Two front doors of a battery compartment meet at the centre line, and no post may stand there because the battery is drawn out between them. The battery tray itself has to hold them shut. From the centre line and the doors' outer face:
- Doors 4 mm thick, each ending 2 mm from the centre line.
- A strip welded behind the right door reaches 12 mm left of centre, behind the left door, so that the left door holds both. Its lower end is 44 mm above the part.
- The left door's latch turns about an axis 36 mm left of centre. Its cam reaches 40 mm, is 3 mm thick, and its front face lies 18 mm deep.
- The tray's steel front wall lies 56 mm deep.
- Both doors must rest on the part when shut.
- Someone may pull at the door with 500 N.
- One per cart, 60 a year.

The tray's wall is the only fixed thing behind the doors, so the keeper is an arm welded to it that reaches 52 mm forward to the doors' backs. Its front face runs from 10 mm left of centre to 40 right, so both doors land on it. The cam passes behind a hook at the left end: the hook's back is 17.6 mm deep, for 0.4 mm of play, and the arm starts 8 mm right of centre, 4 beyond the cam's tip. The root is 32 mm wide. All of this is one outline in 12 mm S235 plate, laser cut. Under a pull the cam bends and bears on the hook's tip, 18 mm from the arm, where 500 N bends the 13.6 mm deep hook by 24 MPa.

The model, in CadQuery:

```python
"""Door keeper."""

import cadquery as cq

LENGTH = 4300
DOOR_T = 4
LIP = 4  # the deck stands out over the skin
END_Y = LENGTH / 2 - LIP
CAM_PLAY = 0.4
CAM_W = -18
STRIKER_T = 12
TRAY_Y = -2090


def make_door_keeper():
    """Stands on the battery tray as the striker of the front doors."""
    root = -END_Y - TRAY_Y
    return (
        cq.Workplane("XY")
        .polyline([
            (-10, -DOOR_T),
            (-10, CAM_W + CAM_PLAY),
            (8, CAM_W + CAM_PLAY),
            (8, root),
            (40, root),
            (40, -DOOR_T),
        ])
        .close()
        .extrude(STRIKER_T)
    )


result = make_door_keeper()
```
